Two upright supports carry a motor plate above a vertical shaft. This is one of them; 240 are needed a year.

Datum: x from the shaft's axis, height from the base plate. The support's mid-plane lies 33.5 mm to the side of the axis.

- Base: M4 threads at x 90.5 and 99; a 4 mm dowel stands at x 48.
- Motor plate: underside at height 150, M4 screw at x 21, 4 mm dowel at x 13.5.
- Sensor carrier: 5 mm thick, clamped under the same plate from x 29.5 outward, M4 screw at x 40.5.
- Cable clip: M4 screw from the side at x 72, height 107.

Keep clear of a flange of radius 38.5 up to height 10, a pulley of radius 40.5 at 56 to 71, a vane of radius 46.5 at 85 to 88, and a coupling of radius 20 above 104.

The motor's peak torque of 14 N m reaches each support as 209 N along x at the top.

The motor sits over the axis, but pulley and vane fill the room beneath. So the column stands back, from x 40 to 82, and a nose reaches forward to x 9 only at the top. With a thickness of 10 mm the inner face is 28.5 mm off the axis. There the vane reaches x 36.7, which leaves 3.3 mm along x. The smallest gap, from the column's edge straight toward the axis, is 2.6 mm.

It is milled from 6061 plate, with the edge holes drilled in a jig. Just above the foot, 209 N x 136 mm on a 10 x 42 section gives 10 MPa.

The top has two levels, 150 and 145 mm, so the 5 mm carrier fits under the motor plate. The dowels place the support along x, and the screws clamp. With one dowel at the foot it can still turn by the base screws' play: 0.25 mm at x 99, so 0.17 mm sideways at the upper dowel. So it is gauged parallel to the base plate's edge before those screws are tightened.

Both base screws sit on a 14 mm toe behind the column. When the force tips the column toward its toe, the lever is short and the farther M4 sees about 2 kN at peak torque. That is a weak point, and so is the toe itself. It has to carry the whole 209 N x 150 mm = 31 N m, and at the hole at x 90.5 only 5.5 x 14 mm of it is left. That gives 175 MPa, and 6061-T6 yields at about 275. A toe of 10 mm would see about 340 MPa there and bend for good at peak torque. Through 14 mm the base screws have to be M4x20, which reach 6 mm into the base plate.

The model, in CadQuery:

```python
"""Cheek. It lies flat: y is its height."""

import math
import cadquery as cq

PITCH = {2: 0.4, 2.5: 0.45, 3: 0.5, 4: 0.7, 5: 0.8, 6: 1}
CLEAR = {2: 2.4, 2.5: 2.9, 3: 3.4, 4: 4.5, 5: 5.5}
POINT = 140  # drill point
DOWEL, DOWEL_FIT = 4, 0.02  # a dowel's holes are reamed this much under where it is pressed, and over where it slips
TIGHT, EASY, DOWEL_DRILL = DOWEL - DOWEL_FIT, DOWEL + DOWEL_FIT, 3.85
PLATE_TOP = 83
POCKET_DEEP = 5
FLOOR = PLATE_TOP - POCKET_DEEP
DOWEL_DEEP = 6
FOOT = 14  # height of the toe under the base screws; at 10 it would yield at the motor's peak torque
DECK_Z = 228
CARRIER_T = 5
CARRIER_Z = DECK_Z - CARRIER_T
CHEEK_T = 10
CHEEK_X = (40, 82)
CHEEK_TOE = 104
CHEEK_PAD = (9, 26)
CHEEK_NECK = (115, 136)
CHEEK_BOLTS, CHEEK_PIN, DECK_BOLT_X, DECK_PIN_X, CLAMP_X = (90.5, 99), 48, 21, 13.5, 40.5
CLIP_X = 72
CLIP_Z = 185


def turned(profile):
    """A solid turned about z from its (diameter, z) corners."""
    points = [(d / 2, z) for d, z in profile]
    return cq.Workplane("XZ").polyline(points).close().revolve(360, (0, 0, 0), (0, 1, 0))


def cone(d):
    return d / 2 / math.tan(math.radians(POINT / 2))


def drilled(d, thread):
    """How deep the tap drill goes at its full diameter."""
    return thread + 2 * PITCH[d]


def tapped_hole(d, thread):
    core, deep = d - PITCH[d], drilled(d, thread)
    return turned([(0, 0), (d, 0), (d, -thread), (core, -thread), (core, -deep), (0, -deep - cone(core))])


def dowel_hole(d, deep):
    return turned([(0, 0), (d, 0), (d, -deep), (DOWEL_DRILL, -deep), (DOWEL_DRILL, -deep - 1), (0, -deep - 1 - cone(DOWEL_DRILL))])


def from_top(tool, x, y):
    return tool.rotate((0, 0, 0), (1, 0, 0), -90).translate((x, y, 0))


def from_bottom(tool, x):
    return tool.rotate((0, 0, 0), (1, 0, 0), 90).translate((x, 0, 0))


CHEEK_H, CHEEK_LEDGE, CHEEK_THREAD = DECK_Z - FLOOR, CARRIER_Z - FLOOR, 10.5
CHEEK = [(CHEEK_X[0], 0), (CHEEK_TOE, 0), (CHEEK_TOE, FOOT), (CHEEK_X[1], FOOT), (CHEEK_X[1], CHEEK_LEDGE), (CHEEK_PAD[1], CHEEK_LEDGE),
         (CHEEK_PAD[1], CHEEK_H), (CHEEK_PAD[0], CHEEK_H), (CHEEK_PAD[0], CHEEK_NECK[1]), (CHEEK_X[0], CHEEK_NECK[0])]
CHEEK_BLENDS = {3: 4.5, 5: 3.5, 9: 10}  # corner: radius

cheek = cq.Workplane("XY", origin=(0, 0, -CHEEK_T / 2)).polyline(CHEEK).close().extrude(CHEEK_T)
for corner, r in CHEEK_BLENDS.items():
    cheek = cheek.edges("|Z").edges(cq.selectors.NearestToPointSelector((*CHEEK[corner], 0))).fillet(r)

cheek = (
    cheek.copyWorkplane(cq.Workplane("XZ"))
    .pushPoints([(x, 0) for x in CHEEK_BOLTS])
    .hole(CLEAR[4], FOOT)
)
cheek = (
    cheek.cut(from_top(tapped_hole(4, CHEEK_THREAD), DECK_BOLT_X, CHEEK_H))
    .cut(from_top(tapped_hole(4, CHEEK_THREAD), CLAMP_X, CHEEK_LEDGE))
    .cut(from_top(dowel_hole(TIGHT, DOWEL_DEEP + 1), DECK_PIN_X, CHEEK_H))
    .cut(from_bottom(dowel_hole(EASY, DOWEL_DEEP + 1), CHEEK_PIN))
)
cheek = (
    cheek.copyWorkplane(cq.Workplane("XY", origin=(0, 0, CHEEK_T / 2)))
    .pushPoints([(CLIP_X, CLIP_Z - FLOOR)])
    .hole(4)
)

result = cheek
```
